- Locks a folding drone arm straight by drawing two half shells together round its tube. It slides back along the arm for folding.
- Datum: pivot station on the arm's axis, x outward.
- Shells: right-hand thread, 51 mm crest, 48 mm root, 6 mm pitch, x = 8 to 28; then a cone from 48 mm at x = 32 to 46.2 mm at x = 42.
- Behind them: a 45 mm round socket to x = 66, then the 40 mm arm tube.
- A bonded cross pin at x = 54 must stay covered while locked.
- The hinge fills the space inboard of x = 8.3.
- Turned by a gloved hand with about 4 N·m; the shells may creep.
- Dust and pesticide must not enter along the tube.
- The moulding presses cannot unscrew a threaded core.
- 12,000 a year.

The collar is moulded plain in PA6-GF30. Its thread and seal groove are then cut on a lathe, because the press cannot unscrew a core.

It runs from x = 10 to 73.5, so it covers cone, pin and all but the first 2 mm of the thread. The 1.7 mm left in front lets it go further on as the cone creeps. The inner cone matches the shells at 5 degrees a side and begins after the thread's run-out, so no burr lies on it.

Lead is 2.2 degrees, which friction holds at rest. There is no catch against vibration, so the user must check it before flight.

The grip is 56 mm across with 36 flutes: 4 N·m takes about 70 N on each side. The thread leaves 2.3 mm of wall at the mouth and 2.1 mm at its far end, but only 1.5 to 1.2 mm under the flutes. Near the outer end a groove holds a 2 mm O-ring, squeezed by 0.35 mm on the tube.

The model, in build123d:

```python
"""Lock collar. Built along z, with the same stations as the joint has along x."""

import math
from collections import namedtuple
from build123d import *

RIB_DRAFT = 0.6  # ribs and cores
LEAD = 0.6  # lead-in chamfers
Thread = namedtuple("Thread", "root crest pitch land play")  # coarse, right-handed, with flanks of 60 degrees
ARM_D = 40  # diameter of the arm tube
LOCK_THREAD = Thread(root=48, crest=51, pitch=6, land=1.6, play=0.2)
THREAD_X = (8, 28)
CONE_X, TONGUE_X, CONE_D = 32, 42, 46.2  # the collar wedges both halves together on this cone
RING_X, RING_D = 66, 45  # the closed end of the outer tube's socket
TAKE_UP = 1.7  # the collar can go on so far as its cone wears or creeps
O_RING_X = 70.6
O_RING_GROOVE = (43.3, 2.6)
COLLAR_X, COLLAR_D, COLLAR_NECK, FLUTES = (10, 73.5), 56, 50, 36
COLLAR_RUNOUT = THREAD_X[0] + 4 * LOCK_THREAD.pitch
CONE_START = COLLAR_RUNOUT + 2.5  # in the collar: the thread runs out before the cone, and leaves no burr on it


def tan(angle):
    return math.tan(math.radians(angle))


def inset(points, by):
    """The polygon with every side moved inward, counter-clockwise."""
    corners = [Vector(p) for p in points]
    if sum(a.cross(b).Z for a, b in zip(corners, corners[1:] + corners[:1])) < 0:
        corners.reverse()
    normals = [Vector(0, 0, 1).cross(b - a).normalized() for a, b in zip(corners, corners[1:] + corners[:1])]
    moved = [c + (m + n) * (by / (1 + m.dot(n))) for c, m, n in zip(corners, normals[-1:] + normals, normals)]
    return [(p.X, p.Y) for p in moved]


def turned(profile, plane=Plane.XY):
    """A profile of (radius, height), revolved about the plane's normal."""
    with BuildPart() as part:
        with BuildSketch(Plane.XZ):
            Polygon(*inset(profile, 0), align=None)
        revolve(axis=Axis.Z)
    return plane.location * part.part


def peg(d, z0, z1, draft=0, at=(0, 0), plane=Plane.XY):
    """A round boss or core pin of diameter d at z0, narrowing toward z1."""
    profile = [(0, z0), (d / 2, z0), (d / 2 - abs(z1 - z0) * tan(draft), z1), (0, z1)]
    return turned(profile, Plane(plane.location * Pos(*at)))


def coils(thread, start, turns, groove=False):
    """The ridge of a thread, which runs up from +x at the height start, or the groove that takes it."""
    play = thread.play if groove else 0
    foot, crest, land = thread.root / 2 - 0.3, thread.crest / 2 + play, thread.land / 2 + play / 2
    base = land + (crest - foot) * tan(30)
    with BuildPart() as coil:
        with BuildLine():
            Helix(thread.pitch, thread.pitch, foot)
        with BuildSketch(Plane.XZ):
            Polygon((foot, -base), (crest, -land), (crest, land), (foot, base), align=None)
        sweep(is_frenet=True)
    return [Pos(0, 0, start + k * thread.pitch) * coil.part for k in range(turns)]


def cut(*tools):
    add(list(tools), mode=Mode.SUBTRACT)


threaded = True

(start, end), r, neck, bore = COLLAR_X, COLLAR_D / 2, COLLAR_NECK / 2, LOCK_THREAD.root / 2 + 0.15
slope = (LOCK_THREAD.root - CONE_D) / 2 / (TONGUE_X - CONE_X)
outside = [(r - 0.5, start), (r, start + 0.5), (r - 0.4, end - 26), (neck, end - 12), (neck - 0.2, end - 1), (neck - 1, end)]
inside = [(ARM_D / 2 + 0.3, end), (ARM_D / 2 + 0.4, RING_X + TAKE_UP), (RING_D / 2 + 0.2, RING_X + TAKE_UP), (CONE_D / 2 - TAKE_UP * slope, TONGUE_X + TAKE_UP),
          (CONE_D / 2 + (TONGUE_X - CONE_START) * slope, CONE_START), (bore - 0.05, CONE_START - 0.5), (bore + 0.2, start + LEAD), (bore + 0.2 + LEAD, start)]
with BuildPart() as collar:
    add(turned(outside + inside, Plane(Rot(Z=95))))
    if threaded:  # the moulding machines have no unscrewing core: cut after moulding
        d, width = O_RING_GROOVE
        for groove in [*coils(LOCK_THREAD, COLLAR_RUNOUT - 5 * LOCK_THREAD.pitch, 5, groove=True), peg(d, O_RING_X - width / 2, O_RING_X + width / 2)]:
            cut(groove)
    flute = Pos(r + 0.55, 0, start) * Rot(Y=-RIB_DRAFT) * peg(2.6, 3, end - start - 13, -0.3)
    with PolarLocations(0, FLUTES):
        cut(flute)

result = collar.part
```
